- Holds a pneumatic wire booster beside a column, above the wire drum.
- Datum: the column's wall, at the booster's mid height.
- The booster weighs 3.2 kg. Its 10 mm back plate is upright and square to the wall, with four M8 clearance holes at 285 and 335 mm from the wall, 25 mm above and below the datum.
- The wire runs straight up through it, 410 mm from the wall.
- The column's cap juts out 15 mm over the wall, 90 mm above the datum.
- Allow 200 N sideways at the wire line, for a hand that pulls on the conduit.
- Only the front of the booster can be reached with a driver.
- 40 a year.

A flat plate on edge is enough: 10 mm S235, laser cut, with one end welded to the wall. It ends 360 mm out, just past the outer screws, and the booster overhangs it.

The booster's weight acts in the plate's stiff direction and hardly counts. The sideways pull decides the thickness. At the wall the plate is 110 mm high, so 200 × 410/(110 × 10²/6) = 45 MPa, and the wire line gives by about 2.5 mm. Plate of 5 mm would see 180 MPa and give eight times as much.

The height tapers to 90 mm at the tip. At the wall the top edge stays 30 mm under the cap, which leaves room for the weld.

The four M8 threads are cut in the plate itself. Ten millimetres of thread hold the booster, and nobody has to reach a nut behind it.

The part in FreeCAD (millimetres):

```python
"""Booster arm. The origin lies at the booster's mid height, 380 mm out from the wall; x runs toward the wall and y up. The booster sits on the face at z = 10."""

import FreeCAD as App
import Part
from FreeCAD import Vector

COLUMN_Y = 380
WALL = 10
BOOSTER_AT = (40, -760, 2665)
BOOSTER_SPOTS = [(x, y) for x in (45, 95) for y in (-25, 25)]
BOOSTER_SCREW = 8  # threads at the major diameter
END_X = 20
CORNER_RADIUS = 8

wall_x = -COLUMN_Y - BOOSTER_AT[1]
outline = Part.makePolygon([
    Vector(wall_x, -50, 0),
    Vector(wall_x, 60, 0),
    Vector(END_X, 45, 0),
    Vector(END_X, -45, 0),
    Vector(wall_x, -50, 0),
])
arm = Part.Face(outline).extrude(Vector(0, 0, WALL))

# rounded corners at the free end
corners = [e for e in arm.Edges
           if abs(e.CenterOfMass.x - END_X) < 0.001 and abs(e.CenterOfMass.z - WALL / 2) < 0.001]
arm = arm.makeFillet(CORNER_RADIUS, corners)

# booster screws
holes = [Part.makeCylinder(BOOSTER_SCREW / 2, WALL + 2, Vector(x, y, -1)) for x, y in BOOSTER_SPOTS]
result = arm.cut(holes)
Part.show(result)
```
